A chiller's control unit, two circuit boards with sockets along their left side, has to be carried on a cabinet panel. Design the carrier. 2,000 a year.

Datum: X to the right from the outer face of the panel's folded left edge, Y to the rear from the front thread in that edge, Z up from the panel face.

- M4 threads in the edge: Y 0 and 100, Z −10.5. The edge is 25 mm deep, with a 3 mm outside radius.
- M4 threads in the panel: X 134, Y 19 and 119.
- Five clinch feet, for 4.2 mm holes, with shanks 1.4 mm long: X 9 and 124 at Y −21 and 124, and X 124, Y 63. The shanks may not stand out below.
- The boards cover X 4 to 129, Y −26 to 129. Sockets overhang the edge above the panel.
- Plugs push to the right with 60 N.
- Room: X −5 to 150, Y −45 to 155.
- It earths the feet to the panel, in dry air at 0 to 50 °C.

The sockets cover the left margin, so the left fixings have to sit on the folded edge. A flange bent down 20 mm lies against that edge and takes two screws from the side. It also passes the plugs' push straight into the panel.

I choose 1.5 mm DC01 steel, laser-cut and bent, which needs no press tool at 2,000 a year. The sheet is just thicker than the feet's 1.4 mm shanks, so the underside stays flat. It is painted, with the screw and foot seats left bare for earthing.

Both bends have a 1.5 mm inside radius, equal to the thickness. The left foot holes end 5.4 mm from the bend and the flange's screw holes 6.5 mm, so bending does not distort them. An 8 mm notch with a 4 mm radius separates the bends at the rear left corner. The rear edge turns up, which stiffens it beyond the last screws. The M4 holes are 5 mm, to take up errors between the two panel faces. The plate's front right corner and the rear flange's top corners are cut back 3 mm.

CAD program (FreeCAD, mm):

```python
"""Bracket. The origin is the front left corner of the plate's top face."""

import math

import FreeCAD as App
import Part
from FreeCAD import Vector

BOARD_W = 125
BOARD_L = 155
INSET = 5
CORNERS = [(x, y) for y in (INSET, BOARD_L - INSET) for x in (INSET, BOARD_W - INSET)]
SUPPORT_AT = (BOARD_W - INSET, 89)  # the fifth foot props the boards beside a socket that is plugged from above
PLATE_W, PLATE_L, SHEET, BEND_R, FLANGE, CLIP = 141, 180, 1.5, 1.5, 20, 3
MARGIN = (5.5, 10)  # the boards' corner on the plate
RELIEF, RELIEF_R = 8, 4  # notch where the two bends meet
MOUNT_D, MOUNT_PITCH, MOUNT_EDGE, MOUNT_FRONT = 5, 100, 8, 55
PLATE_MOUNTS = [(PLATE_W - MARGIN[0], MOUNT_FRONT + n * MOUNT_PITCH) for n in range(2)]
FOOT_PLACES = CORNERS + [SUPPORT_AT]
FOOT_HOLE = 4.2

outer = BEND_R + SHEET


def bent_flange(origin, inward, away, along):
    """A bend and its flange, from the corner where their outer faces would meet."""
    def at(u, v):
        return origin + inward * u + away * v

    def bend(radius):
        mid = outer - radius * math.sqrt(0.5)
        return Part.Arc(at(outer, outer - radius), at(mid, mid), at(outer - radius, outer)).toShape()

    edges = [
        bend(outer),
        Part.LineSegment(at(0, outer), at(0, FLANGE)).toShape(),
        Part.LineSegment(at(0, FLANGE), at(SHEET, FLANGE)).toShape(),
        Part.LineSegment(at(SHEET, FLANGE), at(SHEET, outer)).toShape(),
        bend(BEND_R),
        Part.LineSegment(at(outer, SHEET), at(outer, 0)).toShape(),
    ]
    return Part.Face(Part.Wire(edges)).extrude(along)


notch_y = PLATE_L - RELIEF
outline = Part.makePolygon([Vector(x, y, 0) for x, y in (
    (RELIEF - RELIEF_R, notch_y), (outer, notch_y), (outer, 0), (PLATE_W - CLIP, 0), (PLATE_W, CLIP),
    (PLATE_W, PLATE_L - outer), (RELIEF, PLATE_L - outer), (RELIEF, notch_y + RELIEF_R))])
reach = RELIEF_R * (1 - math.sqrt(0.5))
relief = Part.Arc(Vector(RELIEF, notch_y + RELIEF_R, 0),
                  Vector(RELIEF - reach, notch_y + reach, 0),
                  Vector(RELIEF - RELIEF_R, notch_y, 0)).toShape()
plate = Part.Face(Part.Wire(outline.Edges + [relief])).extrude(Vector(0, 0, -SHEET))

side = bent_flange(Vector(0, 0, 0), Vector(1, 0, 0), Vector(0, 0, -1), Vector(0, PLATE_L - RELIEF, 0))
rear = bent_flange(Vector(RELIEF, PLATE_L, -SHEET), Vector(0, -1, 0), Vector(0, 0, 1), Vector(PLATE_W - RELIEF, 0, 0))
bracket = plate.multiFuse([side, rear]).removeSplitter()

holes = [Part.makeCylinder(FOOT_HOLE / 2, SHEET, Vector(MARGIN[0] + x, MARGIN[1] + y, -SHEET)) for x, y in FOOT_PLACES]
holes += [Part.makeCylinder(MOUNT_D / 2, SHEET, Vector(x, y, -SHEET)) for x, y in PLATE_MOUNTS]
holes += [Part.makeCylinder(MOUNT_D / 2, SHEET,
                            Vector(0, (PLATE_L - RELIEF + end * MOUNT_PITCH) / 2, MOUNT_EDGE - FLANGE),
                            Vector(1, 0, 0)) for end in (-1, 1)]
bracket = bracket.cut(holes)

# the short edges at the top of the rear flange
top = FLANGE - SHEET
corners = [e for e in bracket.Edges if abs(e.CenterOfMass.z - top) < 0.001 and e.Length < CLIP]
result = bracket.makeChamfer(CLIP, corners)
Part.show(result)
```
